Side brushes sweep dust from the skirting into the path of a robot vacuum cleaner. Please design the hub that carries the bristles and sits on the gearbox output.

Datum is the shaft's axis at floor level. The output is a square of 4.26 mm with 0.6 mm corners, pointing down from 9.6 to 5.5 mm above the floor, with a 1.8 mm pilot hole in its end. The gearbox's boss, 13 mm in diameter, ends at 9.85 mm; the robot's underside round it is 10 mm above the floor at its lowest. The hub must stay at least 2 mm off the floor.

The bristles come as bought tufts 2.5 mm thick, to be anchored 7 to 8 mm deep. Their tips should run 72 mm from the axis and press lightly on the floor. It turns at 140 rpm; a jammed tuft can see the full 0.21 N m at its tip. Hair, grit and damp are normal, and customers replace the brush themselves. We need 200,000 a year.

Nylon 6 suits a piece that is knocked, bent and scoured by grit, and it holds stapled tufts. It is injection moulded.

Three round arms of 4.6 mm reach out to 22 mm. A jam puts 0.21 N m / 72 mm = 2.9 N on a tip; at the inner end of the tuft hole, 14 mm out, that is about 19 MPa.

The tuft holes are 2.5 mm wide, 8 mm deep and point down by 8 degrees, which presses the tips on the floor. They cross the arm's centre halfway, so about 0.5 mm of wall is left at the thinnest place. Drilling them in a jig after moulding saves three slanted core pins.

The 18 mm body has a 4.3 mm square socket and ends 0.25 mm under the gearbox's boss. An annular groove from above evens out its walls. Below, it closes in a cone 2.7 mm off the floor, with a recess for the head of a single screw. One screw is all the customer undoes.

The part in build123d (millimetres):

```python
"""Brush hub."""

import math
from build123d import *

DRAFT = 0.7
SMALL_CLEAR = 2.5
FLOOR_Z = 10  # the robot's underside; the floor of the room is at 0
BRUSH_Z = 5.5
BRUSH_ARM_R = 22
BRUSH_DROOP = 8
TUFT_Z = 4.95


def rect(x0, x1, y0, y1, radius=0):
    with BuildSketch() as sketch:
        with Locations(((x0 + x1) / 2, (y0 + y1) / 2)):
            Rectangle(abs(x1 - x0), abs(y1 - y0))
        if radius:
            fillet(sketch.vertices(), radius)
    return sketch.sketch


def pad(length, width, at=(0, 0), radius=0):
    return rect(at[0] - length / 2, at[0] + length / 2, at[1] - width / 2, at[1] + width / 2, radius)


def discs(diameter, *places):
    with BuildSketch() as sketch:
        with Locations(*(places or [(0, 0)])):
            Circle(diameter / 2)
    return sketch.sketch


def ring(outer, inner, *places):
    return discs(outer, *places) - discs(inner, *places)


def drafted(sketches, start, end, draft=DRAFT, on=Plane.XY):
    """Sketches extruded from one level to another, narrowing by the draft on the way."""
    way, bodies = math.copysign(1, end - start), []
    for sketch in sketches if isinstance(sketches, list) else [sketches]:
        for face in sketch.faces():
            body = extrude(face, abs(end - start), dir=(0, 0, way), mode=Mode.PRIVATE).solid()
            if draft:
                sides = [f for f in body.faces() if abs(f.normal_at().Z) < 0.01]
                body = body.draft(sides, Plane((0, 0, 0), z_dir=(0, 0, way)), draft)
            bodies.append(on.location * Pos(0, 0, start) * body)
    return bodies


def rise(sketches, start, end, draft=DRAFT, on=Plane.XY):
    """Adds a wall, rib or boss that grows from start to end."""
    add(drafted(sketches, start, end, draft, on))


def sink(sketches, start, end, draft=DRAFT, on=Plane.XY):
    """Cuts a pocket that is open at start and ends at end."""
    add(drafted(sketches, start, end, draft, on), mode=Mode.SUBTRACT)


def bore(diameter, places, start, end, on=Plane.XY):
    sink(discs(diameter, *places), start, end, 0, on)


def brush_arms():
    """The mouth of each tuft's hole, z along the tuft."""
    return [Rot(0, 0, a) * Pos(BRUSH_ARM_R, 0, TUFT_Z) * Rot(0, 90 + BRUSH_DROOP, 0) for a in (0, 120, 240)]


def brush_hub_blank():
    with BuildPart() as hub:
        rise(discs(18), BRUSH_Z, FLOOR_Z - 0.4, 3)
        rise(discs(18), BRUSH_Z, BRUSH_Z - 2.8, 40)
        for a in (0, 120, 240):
            rise(discs(4.6, (0, BRUSH_Z)), 7, BRUSH_ARM_R, 0, Plane.YZ.rotated((0, 0, a)))
        sink(ring(14.6, 8.6), FLOOR_Z, BRUSH_Z - 0.3)
        sink(pad(4.3, 4.3), FLOOR_Z, BRUSH_Z, 0)
        bore(SMALL_CLEAR, [(0, 0)], 0, BRUSH_Z)
        bore(4.8, [(0, 0)], 0, BRUSH_Z - 1.2)
    return hub.part


with BuildPart() as hub:
    add(brush_hub_blank())
    with Locations(*brush_arms()):
        Cylinder(1.25, 16, mode=Mode.SUBTRACT)

result = hub.part
```
